Design the output shaft that carries and drives one rear wheel of a robotic mower; 60,000 a year. Take z along the axle, outward from the drive's mounting face.

- Reducer: its output bore is 10.04 mm with a flat 4.02 mm from the axis, and takes the shaft from z −10.5 to 1.2.
- Two 6001 bearings (12 × 28 × 8) have their inner faces at z 4.5 and 14.5, with a 2 mm spacer between.
- A hub washer drives the wheel. Its bore is 12.06 mm with a flat at 5.15, from z 22.5 to 39.5.
- A 2 mm washer and an M10 lock nut, 11.4 mm high, clamp the wheel and all inner rings. The wheel's cap leaves room to z 60.

Peak torque is 7 N m. The worst landing puts 400 N across the shaft at z 38. Wet grass and fertiliser reach the outer end.

Torque enters through one flat and leaves through another, and a nut must clamp everything between. That makes a stepped round part: turned from bar in 303 stainless, which machines freely and resists rust, with both flats milled afterwards.

- A 16 mm collar at z 2.5 to 4.5 stops the inner bearing. The nut pulls rings, spacer and hub washer against it.
- The 12 mm seat ends at z 38.5, 1 mm short of the hub washer's end, so the nut presses on the washer and not on the shaft's shoulder.
- The M10 end reaches z 55, about 2 mm past the nut.
- The landing load bends the shaft most at the outer bearing's middle: 400 × 19.5 = 7.8 N m, or 46 MPa.
- The 10 mm stub still contains a 9 mm round beside its flat. At 7 N m that gives at most 49 MPa in shear.
- Chamfers of 0.5 mm lead the shaft into reducer and hub washer.

CAD program (CadQuery, mm):

```python
"""Wheel shaft."""

import cadquery as cq

WHEEL_BEARINGS = (4.5, 14.5)
SHAFT_FLAT = 5.1
STUB_FLAT = 4
SHAFT_STUB, SHAFT_COLLAR, SHAFT_SHOULDER, SHAFT_END, SHAFT_FLAT_FROM = -10, 2.5, 38.5, 55, 22
SHAFT_SIZES = (10, 16, 12, 10)

stub, collar, seat, thread = (d / 2 for d in SHAFT_SIZES)
shaft = (
    cq.Workplane("XZ")
    .polyline([
        (0, SHAFT_STUB), (stub - 0.5, SHAFT_STUB), (stub, SHAFT_STUB + 0.5), (stub, SHAFT_COLLAR),
        (collar, SHAFT_COLLAR), (collar, WHEEL_BEARINGS[0]), (seat, WHEEL_BEARINGS[0]),
        (seat, SHAFT_SHOULDER - 0.5), (seat - 0.5, SHAFT_SHOULDER), (thread, SHAFT_SHOULDER),
        (thread, SHAFT_END - 1), (thread - 1, SHAFT_END), (0, SHAFT_END),
    ])  # M10
    .close()
    .revolve(360, (0, 0, 0), (0, 1, 0))
)
for level, start, end in (
    (STUB_FLAT, SHAFT_STUB - 1, SHAFT_COLLAR - 1),
    (SHAFT_FLAT, SHAFT_FLAT_FROM, SHAFT_SHOULDER + 1),
):
    shaft = shaft.cut(
        cq.Workplane("XY")
        .box(10, 20, end - start, centered=(False, True, False))
        .translate((level, 0, start))
    )

result = shaft
```
